Background: a 42 kg drone lands on two sprung bows under its belly. Four of these parts carry the bows' load up to the pod's sheet frames.

Heights are from the top face of the bow.

- Below: the bow, held by one M6 screw from underneath, which enters the part by up to 14 mm.
- Beside: a 2 mm aluminium frame with two clearance holes for M4 screws, one above the other at 32 and 56 mm. The M6 axis is 8 mm from the frame's face.
- Between them the part passes through an opening 20 mm square in the belly.
- When a single foot touches with 206 N, at 255 mm from the centreline, the parts at 45 mm either side see 690 N of push and 480 N of pull.
- Wet grass and grit get at the lower end. 240 a year.

A short post with three threads is enough here, so I start from stock: 16 mm square 6061 bar, sawn to 62 mm. A flat side lies on the frame without machining, and the bar leaves 2 mm all round in the belly's opening.

The M6 thread runs 16 mm up from the lower end, which takes the whole screw. The two M4 threads go right across the bar, so they can be tapped in one pass and the block has no left or right hand.

Under the 690 N push each M4 screw carries 345 N in shear, and the 2 mm frame sees 345 / (2 × 4) = 43 MPa of bearing. The 8 mm offset adds 5.5 N m of tilting. Over the 24 mm between the screws that is 230 N of pull, which M4 takes easily. Anodising protects the exposed end.

The model, in build123d:

```python
"""Leg block. Screwed to a main frame, it reaches through the belly to the landing bow.."""

from collections import namedtuple
from build123d import *

PITCH = {2: 0.4, 2.5: 0.45, 3: 0.5, 4: 0.7, 5: 0.8, 6: 1}  # ISO 261 coarse
LEG_BAR = 16
LEG_HEIGHT = 62
LEG_SCREW_ZS = (32, 56)
Drilling = namedtuple("Drilling", "at along d depth tapped", defaults=(False,))
FROM_BASE = (Align.CENTER, Align.CENTER, Align.MIN)
CUT = Mode.SUBTRACT
X = Vector(1, 0, 0)
Z = Vector(0, 0, 1)


def facing(at, z_dir, x_dir=None):
    return Plane(origin=at, z_dir=z_dir, x_dir=x_dir)


def rod(at, along, d, length, mode=Mode.ADD):
    """A cylinder from a point, in the part that is being built."""
    with Locations(facing(at, along)):
        Cylinder(d / 2, length, align=FROM_BASE, mode=mode)


def drill(holes):
    """Plain and tapped holes; the core of a tapped hole runs three pitches past its thread."""
    for hole in holes:
        rod(hole.at, hole.along, hole.d, hole.depth, CUT)
        if hole.tapped:
            rod(hole.at, hole.along, hole.d - PITCH[hole.d], hole.depth + 3 * PITCH[hole.d], CUT)


LEG_HOLES = [Drilling((0, 0, 0), Z, 6, 16, True)] + [Drilling((-LEG_BAR / 2, 0, z), X, 4, LEG_BAR, True) for z in LEG_SCREW_ZS]

with BuildPart() as leg:
    Box(LEG_BAR, LEG_BAR, LEG_HEIGHT, align=FROM_BASE)
    drill(LEG_HOLES)

result = leg.part
```
